The right calf of an exoskeleton's wearer needs a shell that spreads the brace's push over the leg. Fifty a year.

Measure from the clamp's middle on the shank link's inner face: x rearward, y inward, z up. The shell is glued inside a metal band. The band's inner face starts 4 mm in from the link, turns round 36 mm radius to x 50, turns again, and comes forward at y 90 to x −18. The band is only 50 high, falling to 38. A strap clamped to the link ends at x 10. Foam will be glued inside the shell.

The link's rear edge, at x 26, runs on upward, and the calf must not rest on it anywhere up to z 180. The push is about 330 N. The wearer steps in from the front, so leave that side open. Skin and sweat are close by.

On the band alone, 330 N would press on a strip about 38 mm high. The shell makes that 94 mm behind the leg, from 37 below the clamp to 57 above, and so more than halves the pressure.

It is cut from 3 mm ABS sheet and bent hot over a form. The shape curves one way only, so the form is simple and the outline can be cut flat. The metal band gives the strength; the sheet only has to bridge beyond its edges.

On the outer side a fin rises to 191 mm. It covers the link's rear edge, which would otherwise rub the calf above the band. Further round, the top edge falls in a smooth curve, as nothing hard stands there. The shell starts at x 11, just behind the strap's end, so both lie in one layer. It follows the band round the calf and ends with it at x −18, which leaves the front open.

The model, in build123d:

```python
"""Right calf shell. Origin, X and Z are the brief's; Y runs outward, so the brief's y 90 is Y -90 here."""

import functools
import math
from build123d import *

def sin(degrees):
    return math.sin(math.radians(degrees))


def cos(degrees):
    return math.cos(math.radians(degrees))


def tan(degrees):
    return math.tan(math.radians(degrees))


CUFF_BAND_T = 4
CUFF_T = 3
CALF, CALF_START = [(-12, -2), (52, -2, 38), (52, -92, 38), (-18, -92)], 11
CALF_EDGES = [(0, -27, 150), (10, -37, 191), (20, -37, 191), (60, -37, 57), (-16, -37, 59), (0, -27, 43)]


def route(corners):
    """The straights and arcs of a centre line through corners (x, y, radius), each as (start, heading, length, turn)."""
    points = [Vector(c[0], c[1]) for c in corners]
    headings = [math.degrees(math.atan2((b - a).Y, (b - a).X)) for a, b in zip(points, points[1:])]
    turns = [(b - a + 180) % 360 - 180 for a, b in zip(headings, headings[1:])]
    backs = [0, *[c[2] * tan(abs(t) / 2) for c, t in zip(corners[1:], turns)], 0]
    runs = []
    for k, heading in enumerate(headings):
        way = Vector(cos(heading), sin(heading))
        runs.append((points[k] + way * backs[k], heading, (points[k + 1] - points[k]).length - backs[k] - backs[k + 1], 0))
        if k < len(turns):
            runs.append((points[k + 1] - way * backs[k + 1], heading, corners[k + 1][2] * math.radians(abs(turns[k])), turns[k]))
    return runs


def along(run, share, left=0):
    """The point at a share of a run, so far to its left."""
    start, heading, length, turn = run
    chord = 2 * length / math.radians(turn) * sin(turn * share / 2) if turn else length * share
    half, end = heading + turn * share / 2, heading + turn * share
    return start + Vector(cos(half), sin(half)) * chord + Vector(-sin(end), cos(end)) * left


def beside(corners, left):
    """The centre line that runs so far to the left of another."""
    runs = route(corners)
    middle = [(*tuple(along(before, 1, left) + Vector(cos(before[1]), sin(before[1])) * radius * tan(abs(arc[3]) / 2))[:2], radius)
              for before, arc, corner in zip(runs[0::2], runs[1::2], corners[1:]) for radius in [corner[2] - left * math.copysign(1, arc[3])]]
    return [tuple(along(runs[0], 0, left))[:2], *middle, tuple(along(runs[-1], 1, left))[:2]]


def shaped_band(corners, thickness, edges, plane=Plane.XY, ease=True):
    """A bent strip whose edges pass through (run from the start, low, high); after the first row, a run of 0 or less counts from the end."""
    runs = route(corners)
    total = sum(run[2] for run in runs)
    rows = [(s if s > 0 or not k else total + s, low, high) for k, (s, low, high) in enumerate(edges)]

    def width(s):
        a, b = next((a, b) for a, b in zip(rows, rows[1:]) if s <= b[0] + 1e-6)
        f = (s - a[0]) / (b[0] - a[0])
        f = f * f * (3 - 2 * f) if ease else f
        return [u + (v - u) * f for u, v in zip(a[1:], b[1:])]

    def section(run, start, s):
        (low, high), half = width(s), thickness / 2
        return Wire.make_polygon([plane.from_local_coords(along(run, (s - start) / run[2], left) + Vector(0, 0, z)) for left, z in ((half, low), (-half, low), (-half, high), (half, high))])

    lengths, start = [], 0
    for run in runs:
        stops = [start, *[row[0] for row in rows if start + 0.5 < row[0] < start + run[2] - 0.5], start + run[2]]
        for a, b in zip(stops, stops[1:]):
            count = 9 if run[3] or ease and width(a) != width(b) else 1
            lengths.append(Solid.make_loft([section(run, start, a + (b - a) * k / count) for k in range(count + 1)], ruled=count == 1))
        start += run[2]
    with BuildPart() as strip:
        add(lengths[0].fuse(*lengths[1:], glue=True))
    return strip.part


def inside(corners, start, depth):
    """A layer inside a cuff's band, from this X on."""
    return beside([(start, corners[0][1]), *corners[1:]], -CUFF_BAND_T / 2 - depth)


CALF_SHELL = inside(CALF, CALF_START, CUFF_T / 2)


@functools.cache
def make_right_calf_shell():
    return shaped_band(CALF_SHELL, CUFF_T, CALF_EDGES)


result = make_right_calf_shell()
```
